Between a robot's tool flange and its gripper sits a welded aluminium adapter, and this piece is its neck: it spans the 148 mm between the underside of a round flange and a 10 mm base plate that carries two long beams, and six ribs, 10 mm thick, are welded against the neck's sides. Six M10 screws with 16 mm heads sit on a 160 mm circle under the flange, round the neck, and must be reached with a key through the base plate. Gripper and load bend the neck with up to 1.2 kN m, in any direction as the wrist turns; it works outdoors, and 40 are needed a year.

Bending can come from any side, so a round tube suits better than a box. I saw it from 6061 stock, 148 mm long with square ends; the aluminium flange and plate can be TIG-welded straight to it.

The screws limit its diameter. Their heads reach inward to a radius of 72 mm. With 120 mm outside, the tube stands at 60 mm, which leaves 12 mm for the weld and for the key.

The bore is 100 mm, so the wall is 10 mm. That gives a section modulus of 87,800 mm³, and 1.2 kN m makes 14 MPa even without the ribs. Welding softens 6061 beside the seam to a fraction of its strength, and at this stress it still has plenty. A thick wall also takes the heat of welding to a 22 mm flange better than a thin one. Paint follows after welding.

The model, in OpenSCAD:

```openscad
// Adapter tube.

$fn = 192;

BEAM_TOP = -180;
ADAPTER_T = 22;
ADAPTER_PLATE_T = 10;
ADAPTER_NECK = 120;  // its weld stays clear of the flange screws' heads
NECK_L = -BEAM_TOP - ADAPTER_PLATE_T - ADAPTER_T;

eps = 0.5;

difference() {
    cylinder(d = ADAPTER_NECK, h = NECK_L);
    translate([0, 0, -eps])
        cylinder(d = ADAPTER_NECK - 20, h = NECK_L + 2 * eps);
}
```
